Where twelve buffered fibres enter a splice tray, something must hold them side by side, so that a tug outside doesn't reach the splices. The fibres are 0.9 mm in diameter and are laid in from above by hand; they may be taken out again.

Measure from the floor of the inlet, z = 0, midway between its two side walls. These stand 25.5 mm apart and are 1.5 thick, and the tray's rim is at z 8.8, where the next tray closes it. The fibres should pass with their axes at z 3.8. The wall at -y has a notch, 5.4 mm long in the fibres' direction and open at the rim, reaching 3 mm down. The part must stay in place without tools or glue.

Dry room; glass fibre, so no hard edges. 8,000 a year.

The grip must be firm on the row yet gentle on glass, which points to a soft TPE block with slots narrower than the fibres. Twelve slots, 0.7 wide for 0.9 mm fibres, stand at 1.9 mm pitch, leaving 1.2 mm teeth between them. The slots' floor is at z 3.35, which puts the axes at 3.8.

The teeth are 2.5 mm high. Above them the block is open between two cheeks, so fingers can press the fibres down.

The body is 25.9 wide in a 25.5 inlet; the 0.4 mm squeeze holds it. A lug, 1.2 mm out from the cheek and 3 deep, drops into the wall's notch and stops the block sliding along with the fibres.

All of this is one section, 5.4 mm long. It moulds along the fibres' direction with the parting in the middle, and needs no slide.

The part in FreeCAD (millimetres):

```python
"""Fibre clamp. Soft comb in the cassette's inlet that grips twelve pigtails; its lug lies in the wall's notch."""

import FreeCAD as App
import Part
from FreeCAD import Vector

CASSETTE_W = 84
CASSETTE_H = 10
CASSETTE_FLOOR = 1.2
CASSETTE_WALL = 1.5
NOTCH_H = 3
INLET_Y = 15
CLAMP_L = 5.4
CLAMP_TEETH_H = 2.5
CLAMP_W = CASSETTE_W / 2 - CASSETTE_WALL - INLET_Y
SPLICES = 12
FIBRE_D, FIBRE_PITCH, FIBRE_Z = 0.9, 1.9, 5  # FIBRE_Z counts from the tray's underside, 1.2 below z = 0

rise, slot_z = CASSETTE_H - CASSETTE_FLOOR, FIBRE_Z - CASSETTE_FLOOR - FIBRE_D / 2


def block(width, height, y, z):
    """Box as long as the clamp, centred on x = 0 and on y, standing on z."""
    return Part.makeBox(CLAMP_L, width, height, Vector(-CLAMP_L / 2, y - width / 2, z))


opening = block(CLAMP_W - 2 * CASSETTE_WALL, rise, 0, slot_z + CLAMP_TEETH_H)
slots = [
    block(FIBRE_D - 0.2, rise, (i - (SPLICES - 1) / 2) * FIBRE_PITCH, slot_z)
    for i in range(SPLICES)
]
lug = block(2 * (CASSETTE_WALL - 0.1), NOTCH_H, -CLAMP_W / 2, rise - NOTCH_H)

clamp = block(CLAMP_W + 0.4, rise, 0, 0).cut(opening)
for slot in slots:
    clamp = clamp.cut(slot)
clamp = clamp.fuse(lug).removeSplitter()

result = clamp
Part.show(result)
```
